This part joins the tower of a plate-loaded gym machine to its base. Three tubes are welded on top: a column at the centre, 75 mm wide and 50 mm deep, and a leg at 275 mm to each side, 50 mm wide and 75 mm deep, all flush at the front. Below lies a cross member 75 mm deep and 719 mm long, with tapped M10 holes on its centre line at 62, 222 and 327 mm either side of the middle. One loaded arm presses down with about 3.2 kN, 255 mm off centre, and braces higher up leave an estimated 125 N m of fore-and-aft moment at the column's foot. The tower must come off for transport. Indoor use; 300 a year.

One plate under all three tubes keeps them in line while welding and lets the tower lift off whole. The column takes most of the 3.2 kN, and the legs balance its moment: 3.2 kN × 255 mm is 816 N m, which over the 550 mm between the legs lifts the far one with up to 1.5 kN. Its two bolts lie at most 28 mm outside its faces: 0.74 kN on each makes 21 N m, or about 26 MPa in the plate. The fore-and-aft moment stresses the plate more and sets the thickness.

The bolts lie 37.5 mm from the plate's edges, so 125 N m pulls the two column bolts with 3.3 kN together. Each acts 24.5 mm outside the column's face: 41 N m on a 75 × 8 mm section is about 51 MPa. S355 leaves a margin for the welds and for the moment, which is only an estimate; this joint should be load-tested.

The plate is 700 × 75 × 8 mm, as deep as the cross member. It is laser-cut with six 11 mm clearance holes. M10 washers stay at least 14 mm from the tube faces, which leaves room for the weld beads. It is powder-coated with the tower.

The model, in FreeCAD:

```python
"""Tower flange."""

import FreeCAD as App
import Part
from FreeCAD import Vector

WIDE = 75
TUBE_R = 5
HEAVY_T = 8
M10_HOLE = 11
TOWER_FLANGE_L, TOWER_BOLTS_X = 700, (-327, -222, -62, 62, 222, 327)
length = TOWER_FLANGE_L
width = WIDE
thickness = HEAVY_T
holes = [(x, 0) for x in TOWER_BOLTS_X]
d = M10_HOLE

plate = Part.makeBox(length, width, thickness, Vector(-length / 2, -width / 2, 0))
upright = [
    e for e in plate.Edges
    if abs(e.Vertexes[0].Z - e.Vertexes[1].Z) > thickness / 2
]
plate = plate.makeFillet(TUBE_R, upright)

drills = [Part.makeCylinder(d / 2, thickness + 2, Vector(x, y, -1)) for x, y in holes]
result = plate.cut(drills)

Part.show(result)
```
